The wire feeder of a welding robot rides behind the elbow, and this part carries it: 800 a year, 100 N of weight acting at x 128, y 0.

Coordinates start at the elbow axis in the forearm's middle plane: x rearward, y toward the lower arm, z up. The elbow has a milled pad at z 91 that ends at x 63 and spans y −3 to 54, with M6 threads at x 22 and 42, y 18 and 44. The feeder is at welding voltage. Its four M6 screws, at x 100 and 156, y −36 and 30, come up from below in insulating bushes with 9 mm shanks. A 5 mm insulating plate lies between its foot and the bracket.

Three supply lines also end here, in upright glands at y 71: M32×1.5 at x 182, M25×1.5 at x 142, M16×1.5 at x 112. The lower arm sweeps past with its face at y 95 and a low boss at y 94.

The load hangs 65 mm beyond the pad, so the tongue over the pad's edge decides the thickness. It is 56 mm wide there. In 5 mm sheet the bending stress is 100 × 65 / (56 × 5² / 6) = 28 MPa, which leaves S235 plenty for the jolts of a moving arm.

One laser-cut blank makes tongue, shelf and a wing for the glands. The wing stops at y 92, 2 mm short of the passing arm, and still leaves 5 mm of metal outside the M32 thread. That gap has to be set: the 6.6 mm holes let the bracket turn 1° on its M6 screws, which can swing the wing's rear corner 3 mm toward the arm. So before the feeder goes on, the arm is brought beside the wing, and a 3 mm shim is held between its face and the rear corner, which the boss doesn't reach, while the screws are tightened. The glands' threads are tapped right through the sheet, a little over three turns.

Along the side of the shelf away from the lower arm I fold an apron down to z 62, on a 5 mm inner radius. It stiffens the shelf under the feeder for one stroke of the brake. The feeder's holes are 9.4 mm, so that the bushes slip in from below. Powder coating comes last, with the three gland threads plugged.

CAD program (CadQuery, mm):

```python
"""Feeder bracket."""

import math
import cadquery as cq


def polar(r, angle, centre=(0, 0)):
    return centre[0] + r * math.cos(math.radians(angle)), centre[1] + r * math.sin(math.radians(angle))


def grid(us, vs):
    return [(u, v) for u in us for v in vs]


CLEARANCE = 6.6  # M6
HARNESS, WELDING_CABLE, GAS_HOSE = SUPPLIES = 32, 25, 16  # gland threads: six leads in a braided sleeve; 70 mm2 of copper; 8 x 5
BRACKET_PAD = 91
BRACKET_SHEET = 5
BRACKET_SCREWS = grid((22, 42), (18, 44))

FEEDER_SCREWS = grid((100, 156), (-36, 30))  # the feeder is at welding voltage: they pass the bracket in bushes
FEEDER_BUSH_HOLE = 9.4
BRACKET_SPAN, BRACKET_SIDES, BRACKET_TONGUE = (80, 174), (-56, 54), (12, -2)  # x of the shelf; y of its bend and far edge; x and y at which the tongue begins
BRACKET_DROP, BRACKET_BEND = 62, 5  # lower edge of the apron; inner radius
BRACKET_WING = (98, 206, 92)  # carries the glands of the supply lines: x from, to; its far edge, which the lower arm passes
BRACKET_GLANDS = tuple(zip(SUPPLIES, (182, 142, 112)))


def bracket_shelf(near):
    """The corners of tongue and shelf, whose near edge lies at y = near."""
    (x0, x1), (x, y), far, (w0, w1, wing) = BRACKET_SPAN, BRACKET_TONGUE, BRACKET_SIDES[1], BRACKET_WING
    return [(x, y), (x0 - 14, y), (x0, y - 14), (x0, near), (x1, near), (x1, far - w1 + x1), (w1, far), (w1, wing), (w0, wing), (w0, far), (x, far)]


(x0, x1), bend, top = BRACKET_SPAN, BRACKET_SIDES[0], BRACKET_PAD + BRACKET_SHEET
centre = (bend, BRACKET_PAD - BRACKET_BEND)
inner, outer = BRACKET_BEND, BRACKET_BEND + BRACKET_SHEET

shelf = (
    cq.Workplane("XY", origin=(0, 0, BRACKET_PAD))
    .polyline(bracket_shelf(bend))
    .close()
    .extrude(BRACKET_SHEET)
)

apron = (
    cq.Workplane("YZ", origin=(x0, 0, 0))
    .moveTo(bend, top)
    .threePointArc(polar(outer, 135, centre), (bend - outer, centre[1]))
    .lineTo(bend - outer, BRACKET_DROP)
    .lineTo(bend - inner, BRACKET_DROP)
    .lineTo(bend - inner, centre[1])
    .threePointArc(polar(inner, 135, centre), (bend, BRACKET_PAD))
    .close()
    .extrude(x1 - x0)
)

holes = (
    cq.Workplane("XY", origin=(0, 0, BRACKET_PAD - 1))
    .pushPoints(BRACKET_SCREWS)
    .circle(CLEARANCE / 2)
    .pushPoints(FEEDER_SCREWS)
    .circle(FEEDER_BUSH_HOLE / 2)
    .extrude(BRACKET_SHEET + 2)
)

bracket = shelf.union(apron).cut(holes)
for thread, x in BRACKET_GLANDS:
    bracket = bracket.cut(
        cq.Workplane("XY", origin=(x, 71, BRACKET_PAD - 1)).circle(thread / 2).extrude(BRACKET_SHEET + 2)
    )

result = bracket
```
